Design the base on which a 1.1 kg desk robot turns. Heights are from the desk, radii from the turning axis.

- Four rubber pads, 10 across and 2 high, go under it at radius 48.
- It carries the inner ring of a 30 x 42 x 7 ball bearing, lower face at 9.5.
- Above the ring sit a gear wheel's floor (2 thick, bore 23.7), a 1 mm ring with three inward tabs 3 wide that reach in to radius 10.85, and a wave spring of bore 24.8, 3.2 long when fitted. A plate on three 2.5 mm tapping screws at radius 7.5 closes this stack at 22.7 and presses it with 50 N. The tabbed ring must not turn. The wheel slips at 0.3 N m.
- The robot's underside is at 8. Three glide pads at radius 45 hang down to 7 and must run just clear.
- A 4 x 2 magnet at radius 38 has its top at 6.7.

It closes a battery housing, so UL 94 V-0 applies. 2,000 a year.

The base is a disc with a stepped hub, and at 2,000 a year it is moulded in one piece, in PC-ABS V-0. The disc is 127 across and 2 thick. Its rim ends at 7, which leaves 1 mm under the robot.

The hub needs draft to leave the mould, but a tapered seat would let the bearing rock. So nine narrow lands without draft carry the ring at 30.0, and the surface between them is drafted. Above the bearing the hub steps down to 23.4, which passes the wheel and the spring. Three grooves take the ring's tabs.

The hub is hollow from below, with a 2 mm top. Three bosses, 5 across and tied to the hub by webs, give the plate's screws 9.3 mm of pilot hole.

A raised track at radius 45 ends at 6.7, 0.3 below the glide pads, so they touch only when the robot rocks. Six low ribs stiffen the floor between hub and track. The magnet sits in a raised pocket.

The part in FreeCAD (millimetres):

```python
"""Foot."""

import math
import FreeCAD as App
import Part
from FreeCAD import Vector

WALL = 2
DISH_Z = 8
DRAFT = 1
CORNER_R, ROOT_R = WALL / 2, WALL / 4  # inside corners between walls, and the roots of lips and low rings
FOOT_R, FOOT_FLAT_R, FOOT_Z, FOOT_TOP = 63.5, 54, 2, 7
PILOT = 2
BEARING_D = 30
BEARING_B = 7
BEARING_Z = 9.5
BEARING_TOP = BEARING_Z + BEARING_B
HUB_D = 23.5
WAVE_H = 3.2
SHIM_Z, SHIM_T, SHIM_TAB = BEARING_TOP + WALL, 1, (3, 0.9)  # width of its tabs, and their depth in the hub
CLUTCH_R = 7.5
HUB_TOP = SHIM_Z + SHIM_T + WAVE_H
GLIDE_R = 45
GLIDE_T = 1
GLIDE_GAP = 0.3
INDEX_R = 38
MAGNET_Z = 4.7
UP, DOWN = Vector(0, 0, 1), Vector(0, 0, -1)


def tan(degrees):
    return math.tan(math.radians(degrees))


def post(d, height, base, direction=UP):
    """A boss that stands on base and is d across at its tip."""
    return Part.makeCone(d / 2 + height * tan(DRAFT), d / 2, height, base, direction)


def pilot(d, depth, top):
    """A drafted hole that is d across at top and goes down from there."""
    return Part.makeCone(d / 2, d / 2 - depth * tan(0.6), depth, top, DOWN)


def turned(*profile, angle=360):
    """Revolves a profile of (radius, z)."""
    points = [Vector(r, 0, z) for r, z in profile]
    return Part.Face(Part.makePolygon(points + points[:1])).revolve(Vector(0, 0, 0), UP, angle)


def circles(shape, *corners):
    """The edges that those corners (radius, z) of a turned profile have become."""
    return [e for e in shape.Edges if isinstance(e.Curve, Part.Circle)
            and any(math.hypot(e.Curve.Radius - r, e.Curve.Center.z - z) < 0.05 for r, z in corners)]


def tapered(x0, x1, width, z0, z1, draft):
    """A block from z0 to z1 whose four sides lean inwards by draft on the way."""
    wires = []
    for z, inset in ((z0, 0), (z1, abs(z1 - z0) * tan(draft))):
        a, b, y = x0 + inset, x1 - inset, width / 2 - inset
        wires.append(Part.makePolygon([Vector(a, -y, z), Vector(b, -y, z), Vector(b, y, z), Vector(a, y, z), Vector(a, -y, z)]))
    return Part.makeLoft(wires, True, True)


def around(shape, count, start=0):
    """Copies of a shape, evenly spaced about the z axis."""
    return [shape.rotated(Vector(0, 0, 0), UP, start + i * 360 / count) for i in range(count)]


floor, seat, hub, track = FOOT_Z + WALL, BEARING_D / 2, HUB_D / 2 - 0.05, DISH_Z - GLIDE_T - GLIDE_GAP
foot = turned(
    (0, HUB_TOP - WALL), (hub - WALL - 0.1, HUB_TOP - WALL), (hub - WALL + 0.1, BEARING_TOP - 2.5), (seat - WALL, BEARING_TOP - 2.5),
    (seat - WALL + 0.3, FOOT_Z), (FOOT_FLAT_R, FOOT_Z), (FOOT_R, FOOT_TOP - 1), (FOOT_R, FOOT_TOP), (FOOT_R - 3.5, FOOT_TOP), (FOOT_FLAT_R - 0.5, floor),
    (GLIDE_R + 1, floor), (GLIDE_R + 0.9, track), (GLIDE_R - 0.9, track), (GLIDE_R - 1, floor),  # track of the glide pads
    (seat + 1.5, floor), (seat + 1.4, BEARING_Z), (seat - 0.15, BEARING_Z), (seat - 0.25, BEARING_TOP - 0.8), (seat - 0.6, BEARING_TOP - 0.3),
    (hub + 0.08, BEARING_TOP - 0.3), (hub, HUB_TOP - 0.4), (hub - 0.4, HUB_TOP), (0, HUB_TOP))
foot = foot.makeFillet(CORNER_R, circles(foot, (hub - WALL - 0.1, HUB_TOP - WALL), (seat - WALL, BEARING_TOP - 2.5), (seat + 1.5, floor)))
foot = foot.makeFillet(ROOT_R, circles(foot, (GLIDE_R + 1, floor), (GLIDE_R - 1, floor)))
foot = foot.makeFillet(0.3, circles(foot, (hub + 0.08, BEARING_TOP - 0.3)))  # it ends under the pan wheel's floor

# nine lands without draft are the seat of the 6806
land = turned((seat - 1, BEARING_Z), (seat, BEARING_Z), (seat, BEARING_TOP - 1.6), (seat - 0.4, BEARING_TOP - 0.9), (seat - 1, BEARING_TOP - 0.9), angle=10)
foot = foot.multiFuse(around(land, 9, 10)).removeSplitter()

rib = Part.makeBox(GLIDE_R - seat - 1, 1.3, 2, Vector(seat + 1, -1.3 / 2, floor))
foot = foot.multiFuse(around(rib, 6)).removeSplitter()

# webs from the screws' bosses to the hub
web = tapered(CLUTCH_R + 0.3, CLUTCH_R + 3.3, 4.2, HUB_TOP - 1, BEARING_TOP - 2.5, DRAFT)
foot = foot.multiFuse(around(web, 3)).removeSplitter()

screw = Vector(CLUTCH_R, 0, HUB_TOP)
foot = foot.multiFuse(around(post(5, 10.7, screw, DOWN), 3)).removeSplitter()
for hole in around(pilot(PILOT, 9.3, screw), 3):
    foot = foot.cut(hole)

# grooves for the shim ring's tabs
groove_r = HUB_D / 2 - SHIM_TAB[1] - 0.15
groove = tapered(groove_r, groove_r + 2, SHIM_TAB[0] + 0.25, SHIM_Z - 0.4, HUB_TOP + 0.6, -DRAFT)
for slot in around(groove, 3):
    foot = foot.cut(slot)

# pocket of the index magnet
foot = foot.fuse(post(6.6, 2.4, Vector(0, INDEX_R, floor))).removeSplitter()
foot = foot.cut(Part.makeCylinder(4.06 / 2, floor + 3 - MAGNET_Z, Vector(0, INDEX_R, MAGNET_Z)))

result = foot.removeSplitter()
Part.show(result)
```
